- **Job:** one of the floor bars in a wheeled stand that carries a hot, heavy jar. It runs from a bar through the stand's centre out to the lower ring.
- **Datum:** the stand's centre, and the top face of the castor pads.
- **Inner end:** the side of the centre bar, 10 mm out; that bar is 8 mm high.
- **Outer end:** a ring of 8 mm rod, inner face 176 mm out, lying on the pads.
- **Below:** a castor pad, from 147 mm outward.
- **Above:** the jar's flat foot bears 145 to 175 mm out, through heat tape 20 mm wide and 2 mm thick when pressed.
- **Keep clear:** M5 lock nuts 154 mm out and 17.5 mm to each side, 9.2 mm across corners. Their screws stand 7 mm above the pad.
- **Load:** 210 N if the jar rocks on two supports.
- **Use:** outdoors; 2,000 a year.

The bar has to lift the jar's foot over the screw ends and pass between two nuts. Flat 304 stainless, 20 × 8 mm, does both. Its top is 1 mm above the screws, and the tape adds 2 mm more. Each nut's corner is 12.9 mm from the centre line, which leaves 2.9 mm beside the bar.

The load lands almost wholly over the pad, so there is hardly any bending to size for. The 8 mm height also matches the ring and the centre bar, so all the tops are level.

It is sawn square from stock to 165.7 mm, which leaves 0.3 mm at the ring on the centre line, but only 0.02 mm at the end's corners, as the ring curves. That is no play for fitting it into a closed ring, so the ring is drawn shut round the bars and then welded. There is nothing to drill or mill. It is polished with the welded stand.

CAD program (FreeCAD, mm):

```python
"""Short bar, drawn upright: Z runs along it, outward in the stand, and X is its height.

The origin is the middle of its inner end, 10 mm out from the stand's centre and 4 mm above the pads.
"""

import FreeCAD as App
import Part
from FreeCAD import Vector

LOWER_R, LOWER_ROD = 180, 8
BAR_W, BAR_REACH = 20, LOWER_R - LOWER_ROD / 2 - 0.3  # flat floor bars cross from pad to pad; the ring is drawn shut round them
length = BAR_REACH - BAR_W / 2

result = Part.makeBox(LOWER_ROD, BAR_W, length, Vector(-LOWER_ROD / 2, -BAR_W / 2, 0))
Part.show(result)
```
